Paint at up to 4 bar has to get from a hose fitting to a spray nozzle that hangs below a sliding holder. The holder is 16 mm thick with a 14 mm through hole, and an M4 set screw enters it 4.5 mm above the underside. The hose fitting, 13 mm across with a 7 mm long G1/8 male thread, may sink into the hole from above. The nozzle body has the same thread and is 55 mm from its shoulder to the spray tip, which must lie 106.5 mm below the holder's underside. Water-based paint and rinsing water pass daily. The yearly need is 300.

The piece is a threaded tube, so it is turned from bar in stainless 303, which machines well and doesn't rust in water-based paint.

Its length follows from the tip's place. The nozzle body takes 55 of the 106.5 mm, so the stem must reach 51.5 mm below the holder. Another 8.5 mm go up into the hole, with the set screw near their middle. That makes 60 mm, and the hose fitting sits in the rest of the hole.

The outside is 13.9 mm, which slides into the 14 mm hole by hand. Both ends have the same G1/8 thread, 9 mm deep for the 7 mm fittings, and leave 2.1 mm of wall around them. The bore between is 8.8 mm. Chamfers at both ends ease it into the holder.

The part in CadQuery (millimetres):

```python
"""Nozzle stem, upright as fitted: the holder's underside lies at z = 211.5, the spray tip at z = 105."""

import cadquery as cq

STEM_D = 14
STEM = (160, 220)
G18 = (9.728, 0.907)  # G1/8 pipe thread

NOZZLE_STEM = [
    (G18[0] / 2, STEM[0]), (STEM_D / 2 - 0.55, STEM[0]), (STEM_D / 2 - 0.05, STEM[0] + 0.5), (STEM_D / 2 - 0.05, STEM[1] - 0.5), (STEM_D / 2 - 0.55, STEM[1]), (G18[0] / 2, STEM[1]),
    (G18[0] / 2, STEM[1] - 9), (4.4, STEM[1] - 9), (4.4, STEM[0] + 9), (G18[0] / 2, STEM[0] + 9),
]

# Revolves the profile of (radius, z) about z.
result = cq.Workplane("XZ").polyline(NOZZLE_STEM).close().revolve(360, (0, 0, 0), (0, 1, 0))
```
